- Job: hold down the roots of four quadcopter arms from above, and carry a small radio receiver.
- Coordinates in mm from the craft's centre, nose toward -y.
- M3 fasteners pass through at (±7.2, ±5.4), (±15.25, ±15.25) and (±24, ±18). Bolt heads are 5.5 across.
- The arms run out from the centre at 36.9 degrees to the x axis.
- Posts 5.8 across corners stand at (±14, ±26) and must stay clear.
- A circuit board at the same height begins at y 31.
- The receiver, 10 x 10, is taped on at (-4.3, -23.5).
- A hard landing squeezes the plate between arm and bolt head with about 490 N at one outer bolt.
- Another board hangs about 5 mm above it.
- Yearly need: 2,000. Used outdoors in the damp.

The load is local: 490 N under a 5.5 mm bolt head, on 15.7 mm² round the hole, is 31 MPa. Aluminium 7075-T6 takes that at 1.2 mm, which leaves the height above free for the board. It is cut flat from sheet on the router, then anodised.

Four wings follow the arms and reach about 36 mm from the centre, past the outer bolts at 30 mm, so each arm is held beyond its last bolt. Between the wings, the nose and tail narrow to 19.6 mm and pass between the posts with over 1 mm to spare on each side. They end at y ±30, 1 mm short of the tail board, and the receiver lies 0.5 mm inside the nose's edge.

The outline and bolt holes are alike front and rear, so the plate can be bolted on either way round. All bolt holes are 3.2 mm. The tail has none for a cable tie: no tie on the craft is fixed to this plate, and its 2.5 mm ties are too wide to pass a pair of 2.2 mm holes there.

The model, in CadQuery:

```python
"""Clamp plate. Its nose is like its tail and carries the receiver"""

import math
import cadquery as cq

CORNERS = {"front left": (1, -1), "front right": (-1, -1), "rear right": (-1, 1), "rear left": (1, 1)}
DECK_T = 1.2
STACK = 30.5  # standard M3 flight controller square
INNER_BOLT, STACK_BOLT, OUTER_BOLT = (7.2, 5.4), (STACK / 2, STACK / 2), (24, 18)
M3_CLEAR = 3.2
DECK_WING = [(18, 22.6, 8), (33.6, 24.8, 6)]
DECK_WAIST = (24.3, 0, 26)
DECK_TAIL = [(9.8, 22.3, 2), (9.8, 30, 3)]


def four(x, y):
    return [(sx * x, sy * y) for sx, sy in CORNERS.values()]


def both_halves(half):
    return half + [(-x, y, r) for x, y, r in reversed(half) if x]


def outline(corners):
    """A closed wire through corners (x, y, radius), each rounded by its radius."""
    bends = []
    for before, (x, y, radius), after in zip(corners[-1:] + corners, corners, corners[1:] + corners):
        corner = cq.Vector(x, y)
        a, b = ((cq.Vector(*p[:2]) - corner).normalized() for p in (before, after))
        half = a.getAngle(b) / 2
        leg = radius / math.tan(half)
        middle = corner + (a + b).normalized() * (radius / math.sin(half) - radius)
        bends.append([(p.x, p.y) for p in (corner + a * leg, middle, corner + b * leg)])

    wire = cq.Workplane("XY").moveTo(*bends[-1][2])
    for start, middle, end in bends:
        wire = wire.lineTo(*start).threePointArc(middle, end)
    return wire.close()


rear = DECK_WING[::-1] + DECK_TAIL
plate = (
    outline(both_halves([(x, -y, r) for x, y, r in rear[::-1]] + [DECK_WAIST] + rear))
    .pushPoints(four(*INNER_BOLT) + four(*STACK_BOLT) + four(*OUTER_BOLT))
    .circle(M3_CLEAR / 2)
    .extrude(DECK_T)
)

result = plate
```
